- Two of these tubes, 38 mm apart one above the other, carry each leg of a walking exoskeleton on its pelvic beam and let the hip width be set.
- Outer end (datum): fixed in a 20 mm bore, 28 mm deep, in the leg's corner block. An M5 screw with a 3.5 mm dog meets the tube 10 mm from this end.
- Inner end: slides in a 20 mm bore through the beam's 45.5 mm wall, where it is clamped.
- The gap between block and beam goes from 0 to 70 mm. A standard 20 × 1.2 mm shaft circlip behind the wall must end the travel.
- Each tube takes a cable loom of up to 5.8 mm, in a rubber bush made for a 15 mm bore.
- Load: 127 N m of hip torque about the tubes' direction, shared by the pair.
- 400 a year, indoors.

The length adds up from the neighbours: 28 mm in the block, 70 of travel, 45.5 of wall and 3.5 for the circlip, 147 mm in all. The bush sets the 15 mm bore and so a 2.5 mm wall.

If the pair took the torque in bending alone, each tube would see 127 / 0.038 = 3.3 kN. Held at both ends of a 70 mm gap, that is 117 N m on a 537 mm³ section, or 218 MPa. This is about the yield of soft 304. The clamped tubes also share the torque by twisting, which lowers the stress, but the leg's weight adds to it, so the widest setting wants a load test.

Turned from seamless tube, one end is 20.04 mm for a press fit and the rest 19.96 mm to slide. A ring groove 3.8 mm wide takes the dog whichever way round the tube was pressed in. A 19 mm groove at the other end takes the circlip.

The part in OpenSCAD (millimetres):

```openscad
// Slide tube, drawn along Z from its inner end at z = 0; the outer end, the brief's datum, is at z = 147.

$fn = 96;

WIDTH_RANGE = [320, 460];
BEAM_HALF = 152.5;
BEAM_ROOM = [107, 66];
TUBE_D = 20;
TUBE_BORE = 15;
TUBE_SEAT = 28;
TUBE_CLIP = 3.5;
TUBE_LOCK = 10;
LOCK_GROOVE_W = 3.8;
LOCK_GROOVE_R = 9;
TUBE_LENGTH = TUBE_SEAT + (WIDTH_RANGE[1] - WIDTH_RANGE[0]) / 2 + BEAM_HALF - BEAM_ROOM[0] + TUBE_CLIP;

// slides in the beam, pressed into the corner block
TUBE_PROFILE = [
    [TUBE_D / 2 - 0.5, 0],
    [TUBE_D / 2 - 0.02, 0.5],
    [TUBE_D / 2 - 0.02, TUBE_LENGTH - TUBE_SEAT],
    [TUBE_D / 2 + 0.02, TUBE_LENGTH - TUBE_SEAT + 0.5],
    [TUBE_D / 2 + 0.02, TUBE_LENGTH - 1],
    [TUBE_D / 2 - 0.4, TUBE_LENGTH]
];

// Section of a groove from radius r outwards, between z and z + width.
module groove(r, z, width) {
    translate([r, z])
        square([11 - r, width]);
}

module tube() {
    rotate_extrude()
        difference() {
            polygon(concat([[TUBE_BORE / 2, 0]], TUBE_PROFILE, [[TUBE_BORE / 2, TUBE_LENGTH]]));

            // DIN 471 groove
            groove(9.5, TUBE_CLIP - 1.3, 1.3);

            // a dog point locks the press fit, whichever way round the tube went in
            groove(LOCK_GROOVE_R, TUBE_LENGTH - TUBE_LOCK - LOCK_GROOVE_W / 2, LOCK_GROOVE_W);
        }
}

tube();
```
